Design the fitting that joins a vessel's head to a vacuum hose in a filtration manifold. Each manifold has three, so 3,000 a year. Sizes are in mm.

The cover is 1.5 thick, with a 20.6 hole that has flats 18.4 apart. An EPDM washer, 26 x 32 x 1, lies on it and needs 20% squeeze.

A head screws in from above, down to its shoulder. Below that shoulder it has M18 x 1.5 thread from 2.5 to 9.5, then a 14.9 spigot to 24.5. Two O-rings of 2 cord, in 11.7 grooves 16 and 20.5 below the shoulder, need 17.5% squeeze.

A hose of 6 bore runs straight down to a valve barb 71 under the cover's top.

The head may bring 40 N down 50 off the axis. Water passes at 5 ml/s under 85 kPa of vacuum. Disinfectant, ethanol and spills reach it.

Head, cover and hose must all seal here, and the socket must stay put while heads are screwed in and out. It is turned from 316, since water and spills reach it, and polished.

A 15 mm bore leaves (15 - 11.7) / 2 = 1.65 mm for the 2 mm cord, or 17.5% squeeze. The thread lies above the O-rings and stays dry. They are 15.7 mm across, so they pass its 16.5 mm crests, and a cone then leads them into the bore.

Under the 33 mm flange, a 0.8 mm step bears on the cover and sets the washer's squeeze. The M20 x 1.5 neck takes a nut from below, and flats 18 mm apart stop it turning. At its thread relief, 17.8 mm over the bore, the load gives 40 x 50 / 275 mm³ = 7 MPa.

The barb points straight down, so the hose has no trap. Its crest is 7.2 mm, its bore 4 mm.

The model, in OpenSCAD:

```openscad
// Socket. z runs up from the flange's underside, 0.8 above the cover's top;
// the head's shoulder bears at z = SOCKET_H.

$fn = 96;

SOCKET_D = 25;
SOCKET_H = 14;
SOCKET_FLANGE_D = 33;
SOCKET_THREAD = 20;
SOCKET_BORE = 15;
SOCKET_TAIL = 17;
SOCKET_PITCH = 1.5;
SOCKET_RELIEF = [-4.8, -2.3];
SOCKET_FLATS = 18;
SPIGOT_L = 24.5;
// M18 x 1.5, on the dry side of the O-rings
HEAD_THREAD = 18;
HEAD_THREAD_L = 9.5;
HEAD_RELIEF = 2.5;
SEAL_BORE = 26;
SOCKET_STEP = 0.8;
HOSE_BORE = 6;
BARB_L = 14;
BARB_BORE = 4;

eps = 0.01;
minor = HEAD_THREAD - SOCKET_PITCH;
relief = SOCKET_H - HEAD_THREAD_L - HEAD_RELIEF;

// The half section of a round piece, from [diameter, z] points.
module profile(points) {
    polygon([for (p = points) [p[0] / 2, p[1]]]);
}

// The half section of a ring or groove.
module band(inner, outer, z0, z1) {
    profile([[inner, z0], [outer, z0], [outer, z1], [inner, z1]]);
}

// Profile points of a hose barb, from its root at z to its tip.
function barb(z, way, hose = HOSE_BORE, length = BARB_L) = [
    for (p = [[hose, 0], [hose, length - 5], [hose * 1.2, length - 5],
              [hose * 1.2, length - 4.5], [hose - 0.4, length]])
        [p[0], z + way * p[1]]
];

// What two flats at y = +-reach take away.
module flats(reach, z0, z1) {
    for (side = [0, 1])
        mirror([0, side, 0])
            translate([-30, reach, z0])
                cube([60, 10, z1 - z0]);
}

// Head and flange, down to the step that enters the seal bore.
module head() {
    rotate_extrude()
        profile([
            [0, SOCKET_H], [SOCKET_D - 1.6, SOCKET_H], [SOCKET_D, SOCKET_H - 0.8],
            [SOCKET_D, 5], [SOCKET_D + 2, 4.6],
            [SOCKET_FLANGE_D, 2], [SOCKET_FLANGE_D, 0],
            [SEAL_BORE, 0], [SEAL_BORE, -SOCKET_STEP], [0, -SOCKET_STEP]
        ]);
}

// Threaded tail with its flats and hose barb; its top sits inside the step.
module tail() {
    difference() {
        rotate_extrude()
            difference() {
                profile(concat(
                    [[0, 0], [SOCKET_THREAD, 0], [SOCKET_THREAD, 1.2 - SOCKET_TAIL],
                     [SOCKET_THREAD - 2.4, -SOCKET_TAIL]],
                    barb(-SOCKET_TAIL, -1),
                    [[0, -SOCKET_TAIL - BARB_L]]
                ));
                // thread relief
                band(SOCKET_THREAD - 2.2, SOCKET_THREAD + 1, SOCKET_RELIEF[0], SOCKET_RELIEF[1]);
            }
        flats(SOCKET_FLATS / 2, -SOCKET_TAIL, eps);
    }
}

module bore() {
    rotate_extrude()
        union() {
            profile([
                [0, SOCKET_H + eps], [0, -SOCKET_TAIL - BARB_L - eps],
                [BARB_BORE, -SOCKET_TAIL - BARB_L - eps],
                [BARB_BORE, SOCKET_H - SPIGOT_L - 4.3],
                [SOCKET_BORE, SOCKET_H - SPIGOT_L - 1],
                [SOCKET_BORE, relief - 2], [minor, relief],
                [HEAD_THREAD, relief], [HEAD_THREAD, SOCKET_H + eps]
            ]);
            // thread relief
            band(minor, HEAD_THREAD + 0.4, relief, relief + HEAD_RELIEF);
        }
}

difference() {
    union() {
        head();
        tail();
    }
    bore();
}
```
